In a four-pole external-rotor fan motor for damp air, this part carries the rotor's induced current and passes 4 Nm at starting into an aluminium bell, cast round it afterwards; we need 20,000 a year. Levels z start at the lower face of the rotor's steel core, which is 65 mm high, with 34 closed slots 5 mm deep from radius 38.7, between parallel 2.3 mm teeth, turning 15° anticlockwise, seen from above, on the way up; its 75.9 mm bore is later ground to 76.7 round the stator. Stay outside radius 37, above z −14 and within the bell, whose outer radius is 52 up to z 83 and 42 at z 101, and whose twelve balancing holes, 4.2 mm across on radius 48, the first 21.5° anticlockwise from the middle of a slot's lower end, run from z 83 down to 76, each from a flat that is open towards the rim and above which the bell is notched, to radius 44.5 at z 83 and 42.3 at z 101; our casting machines take only A380, which turns porous in thick lumps.

The cage has to fill 34 closed slots, join their ends and grip the bell. Die-casting A380 into the core makes bars and rings one piece, without joints. Cast together with the bell, the shoulder would be 52 − 38 = 14 mm thick and porous; cast first, the cage leaves the bell about 6 mm there.

Each bar is about 26 mm². With two pole pairs, a ring carries 1/(2 sin(2π/34)) = 2.7 times a bar's current, so equal current density needs 2.7 × 26 = 70 mm². The lower ring, about 7.5 × 13 mm, has 98.

The upper ring rises 27 mm into the shoulder. Its twelve flutes, starting 9 mm above the core, leave room for bell metal round the balancing holes, and that metal keys the two castings.

The lower ring's bore starts at 77.2 mm, clear of the 76.7 mm ground bore. In the upper ring, grinding runs out 1.5 mm past the core.

The part in FreeCAD (millimetres):

```python
"""Squirrel cage: z = 0 at the core's lower face. Constants that end in _Z are levels in the bell, whose zero lies 45 above that face."""

import math
import FreeCAD as App
import Part
from FreeCAD import Vector

SCREW_ANGLE = 21.5
SHOULDER_Z = 38
CROWN_R = 42
CROWN_Z = 56
SPOKES = 12
BALANCE_R = 48
BALANCE_DEPTH = 7
NOTCH_L, NOTCH_W, NOTCH_R, NOTCH_DRAFT = 15, 14, 3.3, 7
CORE_TOP_Z = 20
STACK = 65
STATOR_D = 76
AIR_GAP = 0.35
ROTOR_BORE, BORE_STOCK, BORE_RUN_OUT = STATOR_D + 2 * AIR_GAP, 0.4, 1.5  # ground in the finished rotor
MANDREL_R, MANDREL_TAPER = ROTOR_BORE / 2 - BORE_STOCK, 1  # the pin on which the core stands in both dies
BARS, BAR_BRIDGE, BAR_H, BAR_CORNER, ROTOR_TOOTH_W, SKEW = 34, 0.35, 5, 1, 2.3, 15  # bars and rings are sized for A380, 23 % IACS
END_RING_R, END_RING_H, CROWN_RING_Z = (38.6, 46.6), 13, 47  # the upper ring's top, as a level in the bell

ORIGIN, AXIS = Vector(0, 0, 0), Vector(0, 0, 1)


def outline(corners):
    """A closed wire in XY from corners (x, y), or (x, y, radius) where they are rounded."""
    points = [Vector(c[0], c[1], 0) for c in corners]
    bends = []
    for i, corner in enumerate(corners):
        p = points[i]
        if len(corner) == 2:
            bends.append((p, None, p))
            continue
        radius = corner[2]
        back = (points[i - 1] - p).normalize()
        ahead = (points[(i + 1) % len(points)] - p).normalize()
        half = back.getAngle(ahead) / 2
        reach = radius / math.tan(half)
        middle = p + (back + ahead).normalize() * (radius / math.sin(half) - radius)
        bends.append((p + back * reach, middle, p + ahead * reach))
    edges = []
    for i, (start, middle, end) in enumerate(bends):
        edges.append(Part.LineSegment(bends[i - 1][2], start).toShape())
        if middle is not None:
            edges.append(Part.Arc(start, middle, end).toShape())
    return Part.Wire(edges)


def turned(corners):
    """A solid of revolution from corners (r, z), or (r, z, radius) where they are rounded."""
    section = Part.Face(outline(corners).rotated(ORIGIN, Vector(1, 0, 0), 90))
    return section.revolve(ORIGIN, AXIS, 360)


def balance_notch(grown=0):
    """The flat round a balancing hole, open towards the rim."""
    half_angle = math.atan2(NOTCH_W / 2, NOTCH_L)
    tip = BALANCE_R - NOTCH_L / 2 - 0.5
    rim = tip + NOTCH_L + grown
    tip -= grown / math.sin(half_angle)
    half_width = (rim - tip) * math.tan(half_angle)
    return outline([(tip, 0, NOTCH_R + grown), (rim, -half_width), (rim, half_width)])


def mandrel_r(z):
    return MANDREL_R - (z - CORE_TOP_Z) * math.tan(math.radians(MANDREL_TAPER))


def tapered_slot(count, tooth, foot, top):
    """Corners of a slot between parallel teeth: up one wall, across its top and down the other."""
    half_pitch = math.pi / count
    return [(x, side * (x * math.sin(half_pitch) - tooth / 2) / math.cos(half_pitch)) for x, side in ((foot, -1), (top, -1), (top, 1), (foot, 1))]


def cage_bars():
    foot = ROTOR_BORE / 2 + BAR_BRIDGE
    slot = outline([(x, y, BAR_CORNER) for x, y in tapered_slot(BARS, ROTOR_TOOTH_W, foot, foot + BAR_H)])
    spine = Part.Wire([Part.makeLine(ORIGIN, Vector(0, 0, STACK))])
    helix = Part.Wire(Part.makeHelix(STACK * 360 / SKEW, STACK, foot).Edges)
    sweep = Part.BRepOffsetAPI.MakePipeShell(spine)
    sweep.setAuxiliarySpine(helix, True, 0)
    sweep.add(slot, False, False)
    sweep.build()
    sweep.makeSolid()
    bar = sweep.shape()
    return [bar.rotated(ORIGIN, AXIS, 360 / BARS * i) for i in range(BARS)]


CORE_PLACE = Vector(0, 0, CORE_TOP_Z - STACK)


def end_rings():
    """The upper ring fills the bell's shoulder, and the bosses of the balancing holes key into its flutes."""
    inner, outer = END_RING_R
    lower = turned([(inner, 0), (inner + 0.6, -END_RING_H), (outer - 0.3, -END_RING_H), (outer, 0)])
    upper = turned([(MANDREL_R, CORE_TOP_Z), (outer, CORE_TOP_Z), (outer - 0.6, SHOULDER_Z, 5), (CROWN_R, CROWN_RING_Z, 1), (mandrel_r(CROWN_RING_Z), CROWN_RING_Z)])
    floor_z = SHOULDER_Z - BALANCE_DEPTH - 2
    height = CROWN_Z - SHOULDER_Z + BALANCE_DEPTH
    flare = height * math.tan(math.radians(NOTCH_DRAFT))
    notch = Part.makeLoft([
        balance_notch(1.8).translated(Vector(0, 0, floor_z)),
        balance_notch(1.8 + flare).translated(Vector(0, 0, floor_z + height)),
    ], True, True)
    upper = upper.cut([notch.rotated(ORIGIN, AXIS, 360 / SPOKES * i) for i in range(SPOKES)])
    # the ring's seam turns with the notches and stays inside one of them
    upper = upper.rotated(ORIGIN, AXIS, SCREW_ANGLE)
    return [lower, upper.translated(CORE_PLACE * -1)]


lower_ring, upper_ring = end_rings()
cage = lower_ring.multiFuse([upper_ring] + cage_bars())
cage = cage.cut(Part.makeCylinder(ROTOR_BORE / 2, STACK + BORE_RUN_OUT))

result = cage
Part.show(result)
```
